- Holds the upright column of a bench gauge on its granite table. The column carries a swinging arm with a belt drive.
- Datum: column axis and stone top.
- Column: 40 mm diameter, steel, lower end 5 mm above the stone. A notch in its left side at the bottom is 5 mm wide, 6.5 deep and 7.5 high. The column must stand turned 0.5° anticlockwise, seen from above, and come out for service.
- Stone: four M8 threads at ±30 x ±30 mm, bonded in, 10 N m tightening at most. Two 8 mm dowels stand 8 mm proud, 30 in front of the axis and 30 behind.
- The arm's head comes down to 125 mm above the stone.
- Loads: 150 N sideways on a crank 400 mm up, so 60 N m at the stone; 150 N sideways on the arm's grip 280 mm in front, so 42 N m of twist.
- Copper dust.
- Yearly need: 60.

Two things are asked: a firm grip on the column, and an exact half degree of turn. The foot is milled from solid 6061-T6, since 60 a year don't pay for a casting pattern.

- A 5 mm pin in the bore's floor fits the column's notch. It sits 16.5 mm out and 0.14 mm off the centre line, which makes 0.5°. It only sets the angle; two M8 screws clamp the column against the 42 N m.
- The bore holds 76 mm of column. Its lower 31 mm stay a closed ring; above, a slit in the right wall lets the jaws close. A level saw cut at 37 mm frees them, as the solid ring below would otherwise hold them open.
- Above a 12 mm flange the corners are cut away, so a key reaches the four holding screws from above. The right rear one must be tightened before the clamp screws go in, as their heads stand 0.5 mm into its key's way. Tilting puts 60 N m / 70 mm = 860 N on two of them.
- One dowel enters a round hole, the other a short slot, which takes up errors in their spacing.

The model, in FreeCAD:

```python
"""Column foot. Its upper half is slit as a clamp. Two dowels hold it square on the stone, and a pin in the floor of its bore sets the column's skew."""

import math
import FreeCAD as App
import Part
from FreeCAD import Vector

Y = Vector(0, 1, 0)
Z = Vector(0, 0, 1)
LEFT, RIGHT = -1, 1
SIDES = (LEFT, RIGHT)
EDGE = 1
DOWEL_PRESS = 0.02
DRILL_POINT = 140
DOWEL_D = 8
DOWEL_SEAT_D = 8.02
DOWEL_SEAT_L = 9
DOWEL_FLOAT = 2
SLIT = 1
CROSS_SLIT = 1.5
COLUMN_D = 40
COLUMN_Z = (5, 243)
SKEW = 0.5  # degrees that the column stands turned in the foot, anticlockwise from above
SKEW_PIN_D = 5
SKEW_PIN_R = 16.5
FOOT_W, FOOT_H, FOOT_NOTCH, FOOT_FLANGE, FOOT_SLIT_Z, FOOT_SCREW, FOOT_SCREW_Z = 80, 81, 20, 12, 37, 30, 8.5
FOOT_CORNER, FOOT_CLAMP_X, FOOT_CLAMP_Z, FOOT_SLIT_X, RIM_EDGE = 6.5, 31, (46, 71), -15, 0.8
FOOT_SEAT_D = 18
FOOT_CLAMP_SINK = 1
FOOT_SAW_D = 125
FOOT_SAW_X = 31
FOOT_SAW_Z = FOOT_SLIT_Z - 0.5 + FOOT_SAW_D / 2
CROSS_SAW_D, ARBOR_D = 125, 25  # the saw of the cross slits, led round the jaws
ARBOR_OUT = ARBOR_D / 2 + 1
SAW_REACH = math.sqrt((CROSS_SAW_D / 2) ** 2 - ARBOR_OUT ** 2)
CLEAR = {3: 3.4, 4: 4.5, 5: 5.5, 6: 6.6, 8: 9}
COUNTERBORE = {3: 6.5, 4: 8, 5: 10, 6: 11, 8: 14}


def polar(radius, angle, z=0):
    return Vector(radius * math.cos(math.radians(angle)), radius * math.sin(math.radians(angle)), z)


def corners(width, height):
    return [(u * width / 2, v * height / 2) for v in SIDES for u in SIDES]


def mirrored(half):
    """The points of a right half, then their mirror images in reverse order."""
    return [*half, *[(-u, v) for u, v in reversed(half) if u]]


def block(width, depth, height):
    return Part.makeBox(width, depth, height, Vector(-width / 2, -depth / 2, 0))


def bore(point, way, diameter, depth):
    return Part.makeCylinder(diameter / 2, depth, point, way)


def drilled(point, way, diameter, depth):
    """A blind hole that ends in the drill's point."""
    tip = diameter / 2 / math.tan(math.radians(DRILL_POINT / 2))
    return bore(point, way, diameter, depth).fuse(Part.makeCone(diameter / 2, 0, tip, point + way * depth, way))


def counterbored(point, way, thread, sink, depth):
    return bore(point, way, CLEAR[thread], depth).fuse(bore(point, way, COUNTERBORE[thread], sink))


def countersink(point, way, diameter):
    return Part.makeCone(diameter / 2, 0, diameter / 2, point, way)


def slot(start, end, width, depth):
    """An upright slot between the centres of its two round ends."""
    ahead = (end - start).normalize() * (width / 2)
    side = Vector(-ahead.y, ahead.x, 0)
    outline = [
        Part.LineSegment(start - side, end - side),
        Part.Arc(end - side, end + ahead, end + side),
        Part.LineSegment(end + side, start + side),
        Part.Arc(start + side, start - ahead, start - side),
    ]
    return Part.Face(Part.Wire([curve.toShape() for curve in outline])).extrude(Z * depth)


def dowel_seats(along, span):
    """A reamed hole and a short slot in the sole, z = 0, for the stone's two dowels."""
    hole = along * (-span / 2)
    return [
        drilled(hole, Z, DOWEL_D - 0.2, DOWEL_SEAT_L + 2),
        bore(hole, Z, DOWEL_SEAT_D, DOWEL_SEAT_L),
        slot(along * ((span - DOWEL_FLOAT) / 2), along * ((span + DOWEL_FLOAT) / 2), DOWEL_SEAT_D, DOWEL_SEAT_L),
    ]


FOOT_SAW_PATH = [(x, y) for y, x in mirrored([(FOOT_W / 2 + ARBOR_OUT, x) for x in (FOOT_SLIT_X + SAW_REACH, FOOT_W / 2 + ARBOR_OUT)])]


def cross_slit(path, z):
    """Frees a clamp's jaws from the rest of its block."""
    stations = [Vector(x, y, z - CROSS_SLIT / 2) for x, y in path]
    return [slot(start, end, CROSS_SAW_D, CROSS_SLIT) for start, end in zip(stations, stations[1:])]


def uprights(shape, height, nearest, farthest):
    """The upright edges of a prism that stand between two distances from the z axis."""
    found = []
    for edge in shape.Edges:
        centre = edge.CenterOfMass
        if abs(centre.z - height / 2) < 0.01 and nearest < math.hypot(centre.x, centre.y) < farthest:
            found.append(edge)
    return found


inner = FOOT_W / 2 - FOOT_NOTCH
flange = block(FOOT_W, FOOT_W, FOOT_FLANGE)
flange = flange.makeChamfer(1.5, uprights(flange, FOOT_FLANGE, 0, FOOT_W))

cross = block(FOOT_W, 2 * inner, FOOT_H).fuse(block(2 * inner, FOOT_W, FOOT_H)).removeSplitter()
cross = cross.makeFillet(FOOT_CORNER, uprights(cross, FOOT_H, 0, FOOT_W / 2))
cross = cross.makeChamfer(EDGE, uprights(cross, FOOT_H, FOOT_W / 2, FOOT_W))
cross = cross.makeChamfer(RIM_EDGE, [e for e in cross.Edges if abs(e.CenterOfMass.z - FOOT_H) < 0.01])
foot = flange.fuse(cross).removeSplitter()

cuts = [
    bore(Vector(0, 0, COLUMN_Z[0]), Z, COLUMN_D, FOOT_H),
    bore(Vector(0, 0, 0), Z, FOOT_SEAT_D, FOOT_H),
    bore(polar(-SKEW_PIN_R, SKEW), Z, SKEW_PIN_D - DOWEL_PRESS, COLUMN_Z[0]),
]
cuts += dowel_seats(Y, 2 * FOOT_SCREW)
cuts.append(countersink(Vector(0, 0, FOOT_H), -Z, COLUMN_D + 2 * EDGE))
cuts += cross_slit(FOOT_SAW_PATH, FOOT_SLIT_Z)
cuts.append(bore(Vector(FOOT_SAW_X, -SLIT / 2, FOOT_SAW_Z), Y, FOOT_SAW_D, SLIT))  # the saw runs out in the far wall
for z in FOOT_CLAMP_Z:
    cuts.append(drilled(Vector(FOOT_CLAMP_X, inner, z), -Y, CLEAR[8], inner))
    cuts.append(bore(Vector(FOOT_CLAMP_X, inner - FOOT_CLAMP_SINK, z), Y, COUNTERBORE[8], FOOT_NOTCH))
    cuts.append(bore(Vector(FOOT_CLAMP_X, 0, z), -Y, 8, inner))
for x, y in corners(2 * FOOT_SCREW, 2 * FOOT_SCREW):
    cuts.append(counterbored(Vector(x, y, FOOT_H), -Z, 8, FOOT_H - FOOT_SCREW_Z, FOOT_H))

for tool in cuts:
    foot = foot.cut(tool)

result = foot.removeSplitter()
Part.show(result)
```
